The swinging leg of a bench's leg-curl lever carries weight plates on a peg in front and a rubber buffer behind.

- Leg: 45 mm square tube with a 25.5 mm hole from front to back and an M10 bolt crossing it from side to side. The datum is where the two meet.
- Behind: a buffer 28 mm long with a 12 mm M8 stud must touch a fixed upright post, whose face lies 70.3 mm from the datum along the hole's axis. The buffer is 28 mm across and tilted with the hole, so its lower edge touches first, when its end is 68.3 mm from the datum.
- In front: a plate sleeve 200 mm deep, flange included, slides over a 25 mm round bar. An M6 set screw holds it 20 mm from the bar's end.
- Plates up to 450 mm across seat on the 4 mm flange and must clear the leg.
- At rest the hole's axis points 8 degrees downward to the front, and plates must not slide off.
- Load: 440 N at the sleeve's middle.
- 3,000 a year, indoor use.

One solid 25 mm S235 bar does everything: it passes through the leg, holds the buffer at its tail and takes the sleeve in front. It is sawn, bent once, drilled, tapped and powder coated.

The tail ends 40.3 mm behind the datum, which leaves 28 mm for the buffer, and has an M8 thread 16 mm deep. An 11 mm cross hole takes the bolt.

The bar bends upward by 22 degrees on a 40 mm radius, starting 3.5 mm outside the leg. At rest the sleeve then rises 14 degrees, so plates lean inward. That lean brings a big plate's upper rim back toward the leg, so the flange sits 75 mm beyond the bend. A 450 mm plate then clears the leg by 7.5 mm.

A drilled dimple 20 mm from the end seats the set screw. At the leg's front face the lever is at most 193 mm as the leg swings; 440 N x 0.193 m = 85 N·m gives 55 MPa.

CAD program (CadQuery, mm):

```python
"""Leg peg. The origin is the datum; z points to the rear along the leg's hole, x up along the leg."""

from math import cos, radians, sin, tan
import cadquery as cq

PLATE = 4
BEAM = (45, 45, 2)
FRAME = (50, 50, 2)
ROD = 25
HALF = BEAM[0] / 2
M6_HOLE = 6.5
M10_HOLE = 11
DIMPLE = 4
SLEEVE = 196
SLEEVE_SCREW = 20
STAND_Y = -1937
SIDE = FRAME[0] / 2
PIVOT_Y = -2052
LEVER_RISE = 15
LEG_AT = 10
LEG_LEAN = 8
LEG_PEG = 258
LEG_BEND = 22
BUFFER = 28
LEG_Y = PIVOT_Y - LEG_AT * cos(radians(LEVER_RISE)) - HALF * sin(radians(LEVER_RISE)) + LEG_PEG * sin(radians(LEG_LEAN))
PEG_TAIL = (STAND_Y - SIDE - LEG_Y - BUFFER / 2 * sin(radians(LEG_LEAN))) / cos(radians(LEG_LEAN)) - BUFFER
PEG_NECK, PEG_RADIUS, PEG_FLANGE = 26, 40, 75  # the flange is set out, so that a 450 mm plate on it clears the leg


def tapped(diameter, z, depth):
    """A blind thread down from the end of a bar, with its pilot hole."""
    pilot = {8: 6.8, 10: 8.5}[diameter] / 2
    return (
        cq.Workplane("XZ")
        .polyline([
            (0, z),
            (diameter / 2, z),
            (diameter / 2, z - depth),
            (pilot, z - depth),
            (pilot, z - depth - 6),
            (0, z - depth - 6 - 0.6 * pilot),
        ])
        .close()
        .revolve(360, (0, 0, 0), (0, 1, 0))
    )


def dimple(centre):
    """A drilled seat in a bar for the tip of a sleeve's set screw"""
    r, floor = M6_HOLE / 2, ROD / 2 - DIMPLE
    return (
        cq.Workplane("XY", origin=centre)
        .polyline([(0, floor - 1.2), (0, ROD), (r, ROD), (r, floor + 0.6 * (r - 2))])
        .close()
        .revolve(360, (0, 0, 0), (0, 1, 0))
    )


def along(distance):
    """The point in the xz plane at a distance past the corner of the peg."""
    angle = radians(LEG_BEND - 90)
    return distance * cos(angle), -PEG_NECK - tangent + distance * sin(angle)


tangent = PEG_RADIUS * tan(radians(LEG_BEND / 2))
length = tangent + PEG_FLANGE + PLATE + SLEEVE

path = (
    cq.Workplane("XZ")
    .moveTo(0, PEG_TAIL)
    .lineTo(0, -PEG_NECK)
    .tangentArcPoint(along(tangent), relative=False)
    .lineTo(*along(length))
)
piece = cq.Workplane("XY", origin=(0, 0, PEG_TAIL)).circle(ROD / 2).sweep(path)

piece = piece.cut(tapped(8, PEG_TAIL, 16))
piece = piece.cut(cq.Workplane("XZ").circle(M10_HOLE / 2).extrude(ROD, both=True))

x, z = along(length - SLEEVE_SCREW)
result = piece.cut(dimple((x, 0, z)))
```
